A silicone gripper finger hangs by a soft lip from a steel insert inside its neck. Under load the neck could widen and slip over the insert's 15 mm shoulder. This part prevents that. Heights are from the lower face of the groove in the neck.

- Groove: 1 mm high. Its floor is D-shaped, 16.2 mm wide: a half circle in front, square behind with 4.4 mm corner radii.
- Above it, a soft barb 16.8 mm wide tapers to 15.6 mm at the top. The part goes on over this, by hand.
- Surrounding socket: 20.6 mm wide near its flat back, narrowing to an oval front, with its ceiling at 2.0 mm. Its wall comes within 9.6 mm of the centre of the groove's half circle.
- Pull on the finger: about 27 N, from 1.2 bar of air and the payload.
- Damp, in food machinery.
- Quantity: 600 a year.

The neck only has to be kept from growing, so a closed band with the groove's own 16.2 mm opening is enough. It needs no squeeze of its own. The silicone barb gives way by 0.3 mm a side as the ring goes on, so the ring itself can be rigid and needs no split.

I choose acetal, which is stiff beside silicone and takes up little water. The part is flat and 1 mm thick like the groove, so it is laser-cut from sheet, the opening first, without a tool. The edges are then tumbled, to spare the rubber.

The outside is 18 mm wide, with 5.3 mm corners behind. That keeps the band an even 0.9 mm all round and leaves at least 0.5 mm to the socket.

The model, in CadQuery:

```python
"""Head ring."""

import cadquery as cq

RING_THICKNESS = 1
RING_OUTSIDE = (18, 5.3)
RING_INSIDE = (16.2, 4.4)


def d_outline(width, corner):
    """A half round toward -y, square with two rounded corners toward +y."""
    half = width / 2
    return (
        cq.Workplane("XY")
        .moveTo(-half, 0)
        .threePointArc((0, -half), (half, 0))
        .lineTo(half, half - corner)
        .tangentArcPoint((half - corner, half), relative=False)
        .lineTo(corner - half, half)
        .tangentArcPoint((-half, half - corner), relative=False)
        .close()
    )


ring = (
    d_outline(*RING_OUTSIDE)
    .extrude(RING_THICKNESS)
    .cut(d_outline(*RING_INSIDE).extrude(RING_THICKNESS))
)

result = ring
```
